Two of these tie the left and right landing legs of a spraying drone together, one at the front and one at the rear; 40,000 are needed a year. The legs are 22 mm tubes that lean 9° toward each other at the top, and their axes are 469 mm apart at this height. A clamping socket on each leg grips the bar over a 16 mm round seat that ends 42 mm from the leg's axis, with one M4 screw through it 32 mm from that axis. A hard landing pushes or pulls the bar with up to 500 N. The rear one also carries a 170 g radar on a 16 mm saddle, held by two M4 screws 36 mm apart, centred 157 mm to one side of the middle. It works in mud, fertiliser and spray.

The sockets and the radar's saddle ask for a 16 mm round bar, so the open questions are wall and length. A tube of 6061-T6 with a 1.5 mm wall buckles only at about π² × 69,000 × 1,815 / 469² = 5.6 kN, eleven times the load. Under the M4 screws, 500 N / (2 × 4 × 1.5 mm) makes 42 MPa, which is low as well.

The tube is sawn to 441 mm. Each end then stops 14 mm from the leg's axis and still has 28 mm in the socket. As the leg leans, the bar's upper edge comes nearest to it: 14 − 11 / cos 9° − 8 × tan 9° leaves 1.6 mm.

Four 4.5 mm holes go straight through, all in one direction, so one jig drills them in one setting. Front and rear bars are the same piece: the front one simply leaves its radar holes empty, which saves a second part number. Powder coat keeps fertiliser off the outside, but it hardly reaches into the 13 mm bore, and spray gets in there through the front bar's empty radar holes and, as a clamped socket isn't watertight, through the open ends of both bars. Plugs in the radar holes would leave those ends open, so cavity wax is sprayed through the whole bore of every bar after coating. The outside and the screw holes are wiped before it sets, to keep wax off the sockets' grip and the screws' threads.

CAD program (FreeCAD, mm):

```python
"""Crossbar, along x; x = 0 is the left leg's axis, 235 mm from the bar's middle."""

import math
import FreeCAD as App
import Part
from FreeCAD import Vector

X = Vector(1, 0, 0)
SIDES = (1, -1)
TRACK = 264
SPLAY = 9
BAR_D, BAR_WALL, TEE_UP, TEE_SCREW, BAR_GAP = 16, 1.5, 188, 32, 14
TAIL_RADAR_Y, TAIL_RADAR_SCREW = -157, 18
BORE_D = 4.5


def ring(outer, inner, x0, x1):
    start = Vector(x0, 0, 0)
    tube = Part.makeCylinder(outer / 2, x1 - x0, start, X)
    return tube.cut(Part.makeCylinder(inner / 2, x1 - x0, start, X))


BAR_HALF = TRACK - TEE_UP * math.sin(math.radians(SPLAY))
CROSSBAR_BORES = [TEE_SCREW, 2 * BAR_HALF - TEE_SCREW, *[BAR_HALF - TAIL_RADAR_Y + k * TAIL_RADAR_SCREW for k in SIDES]]

part = ring(BAR_D, BAR_D - 2 * BAR_WALL, BAR_GAP, 2 * BAR_HALF - BAR_GAP)  # cavity wax in the bore, after powder coating
for x in CROSSBAR_BORES:
    part = part.cut(Part.makeCylinder(BORE_D / 2, BAR_D + 6, Vector(x, 0, -BAR_D / 2 - 3)))

result = part
Part.show(result)
```
